The magnets on a servo motor's rotor need a stop at each end, so they can't creep lengthwise. That is two plates a motor, 16,000 a year.

From the shaft axis outward: the plate slides over a ground seat, 25.04 mm across, and past a key 4 mm wide whose top is 14.0 mm from the axis. It lies flat against a steel core 51 mm across. The magnets stand on that core from radius 25.6 to 29.1, with alternating poles. A ring 45 mm across presses on the plate's other side.

The whole rotor turns at 6,000 rpm inside a 60 mm bore, and is wrapped to 58.8 mm. The plate must not stand out past the wrapping. There is room for 1.5 mm of thickness. It must run true enough not to upset the balance.

Plain steel is ruled out first. It would bridge neighbouring magnets of opposite polarity at their ends and short part of their flux. Stainless 304 is practically non-magnetic, and stamps well.

The plate is 57 mm across. It covers the magnets up to radius 28.5, which is 2.9 of their 3.5 mm, and stays inside the 58.8 mm wrapping. The 45 mm ring backs it, so only the outer 6 mm stands free, and 1 mm of thickness is enough.

The bore is 25.2 mm, 0.16 mm over the seat, so it slides on by hand but is still centred. The notch for the key is 4.2 mm wide, also loose, since the plate carries no torque.

A compound die cuts bore and outside in the same stroke. That keeps them concentric, which matters for balance. Tumbling takes off the burr, so the plate lies flat on the core.

CAD program (FreeCAD, mm):

```python
"""Rotor end plate."""

import FreeCAD as App
import Part
from FreeCAD import Vector

CORE_BORE = 25
KEY_EDGE = 0.2
NOTCH_DEPTH = 1.8
LOOSE_NOTCH_W = 4.2
END_PLATE_D, END_PLATE_T, END_PLATE_BORE = 57, 1, 25.2


def keyed_bore(bore, notch, height, corner=2 * KEY_EDGE):
    reach = CORE_BORE / 2 + NOTCH_DEPTH
    key = Part.makeBox(reach, notch, height, Vector(0, -notch / 2, 0))
    outer_edges = [
        e for e in key.Edges
        if e.CenterOfMass.x > reach - 0.01 and e.BoundBox.ZLength > height / 2
    ]
    key = key.makeFillet(corner, outer_edges)
    return Part.makeCylinder(bore / 2, height).fuse(key).removeSplitter()


plate = Part.makeCylinder(END_PLATE_D / 2, END_PLATE_T)
plate = plate.cut(keyed_bore(END_PLATE_BORE, LOOSE_NOTCH_W, END_PLATE_T))

result = plate.removeSplitter()
Part.show(result)
```
